One small gear in a toy forklift's lift turns on a fixed pin that is held at one end only. Please design the pin. Levels are measured from the face of the plastic boss that holds it.

- Gear: PA6, bore 1.65 mm, from level 0.2 to 4.7. The pin must keep it on, with 0.2 mm of end play at each side.
- Boss: PA6, with a blind hole of 1.47 mm down to level -7.1. It grips from there up to level -1.1 and is slightly wider above.
- Another gear sweeps over the pin's end at level 7.5.
- Worst force: 34 N across the pin at the gear's middle, when the carriage hits its stop.
- It goes in with one push, and is never removed.
- 10,000 a year.

Strength decides the steel here. The hole grips from level -1.1 and the gear's middle is at 2.45, a lever of 3.55 mm. So 34 N bends the 1.5 mm pin with 34 x 3.55 = 121 N mm, and the stress is 121 x 32/(π x 1.5³) = 364 MPa. That is too near the yield of plain soft heading wire. I use 23MnB4, hardened and tempered, with nickel plating against rust.

The pin is pressed until it stands on the hole's floor, so its length sets the gear's play without a gauge: 7.1 + 4.9 = 12 mm under the head. The 2.8 mm head overlaps the gear's bore by almost 0.6 mm all round. At 0.7 mm thick it ends at level 5.6, well under the passing gear.

Cold heading forms head and shank from wire in one go. The tip has a small chamfer to find the hole, and is knurled to hold in the plastic.

The model, in build123d:

```python
"""Idler pin. z = 0 is the underside of its head, 4.9 above the boss's face from which the levels are measured."""

from build123d import *

PIN_D = 1.5
PIN_HEAD = (2.8, 0.7)
IDLER_PIN_LONG = 12
UP = (Align.CENTER, Align.CENTER, Align.MIN)
DOWN = (Align.CENTER, Align.CENTER, Align.MAX)
diameter = PIN_D
length = IDLER_PIN_LONG
head = PIN_HEAD

with BuildPart() as pin:
    Cylinder(diameter / 2, length, align=DOWN)
    chamfer(pin.edges().sort_by(Axis.Z)[0], diameter / 8)
    Cylinder(head[0] / 2, head[1], align=UP)
    chamfer(pin.edges().sort_by(Axis.Z)[-1], head[1] / 3)

result = pin.part
```
